We need a wheel-arch liner for the rear wheels of a driverless forklift. It closes the gap between chassis and side skirt over the wheel, keeps dirt out of the body and steadies the skirt's cut edge.

Take the axle's centre as datum for length, the floor for height and the truck's middle for width. The axle is 203 up. The wheel is 406 in diameter and stands from 390 to 600 out. It rocks 2 degrees each way about a lengthwise axis in the truck's middle, at axle height, and comes off sideways.

The chassis plate's outer face is 365 out. The skirt's outer face is 590 out down to a height of 228, then leans in by 35 down to 98; its opening will be cut to suit your part. A shelf begins at 560. Expect wet dust and knocks, no steady load. 80 a year.

The liner has to clear a wheel that moves. Rocking by 2 degrees lifts the wheel's outer edge by 600 × sin 2° = 21 mm. An inner radius of 250 about the axle leaves 47 mm over the wheel at rest, and so 26 at the worst corner.

It is one strip of 6 mm S235, laser-cut and rolled, then welded to chassis and skirt. At that thickness it takes a knock and an honest fillet weld. The two legs run on straight from the arc, 8 degrees off vertical, and end 535 apart inside, so the wheel passes out sideways.

The strip is 235 wide, from the chassis plate at 365 to 600. That leaves a lip 10 mm proud of the skirt, which gives the weld a corner to sit in. Below 228 the legs' outer edges are cut back at a slant, to follow the skirt as it leans in.

The model, in FreeCAD:

```python
"""Rear arch."""

import math
import FreeCAD as App
import Part
from FreeCAD import Vector

SIDES = (-1, 1)  # left, right
WHEEL_R = 203
PLATE = 20
THIN = 6
FRAME_IN = 345
FRAME_OUT = FRAME_IN + PLATE
HALF = 590
SKIRT_Z = 98
KNUCKLE_Z = 228
SKIRT_IN = 35
ARCH_R = 250
ARCH_FLARE = 8
ARCH_LIP = 10


def arch_leg(radius, z):
    """How far from the axle the flared leg of an arch lies at that height."""
    flare = math.radians(ARCH_FLARE)
    return (radius - (z - WHEEL_R) * math.sin(flare)) / math.cos(flare)


def rear_arch(radius, low, y, start):
    """The edges of an arch, from its foot on the start side over the wheel to the other foot."""
    flare = math.radians(ARCH_FLARE)
    foot = arch_leg(radius, low)
    bend_x = radius * math.cos(flare)
    bend_z = WHEEL_R + radius * math.sin(flare)
    a = Vector(start * foot, y, low)
    b = Vector(start * bend_x, y, bend_z)
    top = Vector(0, y, WHEEL_R + radius)
    c = Vector(-start * bend_x, y, bend_z)
    d = Vector(-start * foot, y, low)
    return [
        Part.LineSegment(a, b).toShape(),
        Part.Arc(b, top, c).toShape(),
        Part.LineSegment(c, d).toShape(),
    ]


side = -1
legs = SIDES

lip, flare = HALF + ARCH_LIP, math.radians(ARCH_FLARE)

# the section of the bent sheet, its ends square to the legs
low = SKIRT_Z - 2
inner_low = low - THIN * math.sin(flare)
y = side * FRAME_OUT
outer_foot = arch_leg(ARCH_R + THIN, low)
inner_foot = arch_leg(ARCH_R, inner_low)
edges = rear_arch(ARCH_R + THIN, low, y, 1)
edges.append(Part.LineSegment(Vector(-outer_foot, y, low), Vector(-inner_foot, y, inner_low)).toShape())
edges += rear_arch(ARCH_R, inner_low, y, -1)
edges.append(Part.LineSegment(Vector(inner_foot, y, inner_low), Vector(outer_foot, y, low)).toShape())
part = Part.Face(Part.Wire(edges)).extrude(Vector(0, side * (lip - FRAME_OUT), 0))

# the lip slants inward below the knuckle
inward = Vector(0, -side, 0)
drop = 1.2 * (SKIRT_Z - KNUCKLE_Z)
for leg in legs:
    normal = Vector(leg * math.cos(flare), 0, math.sin(flare))
    up = Vector(-leg * math.sin(flare), 0, math.cos(flare))
    origin = Vector(leg * arch_leg(ARCH_R, KNUCKLE_Z), side * lip, KNUCKLE_Z) - normal * (2 * THIN)
    corners = [(0, 0), (1.2 * SKIRT_IN, drop), (-10, drop), (-10, 0), (0, 0)]
    outline = Part.makePolygon([origin + inward * u + up * v for u, v in corners])
    part = part.cut(Part.Face(outline).extrude(normal * (4 * THIN)))

result = part
Part.show(result)
```
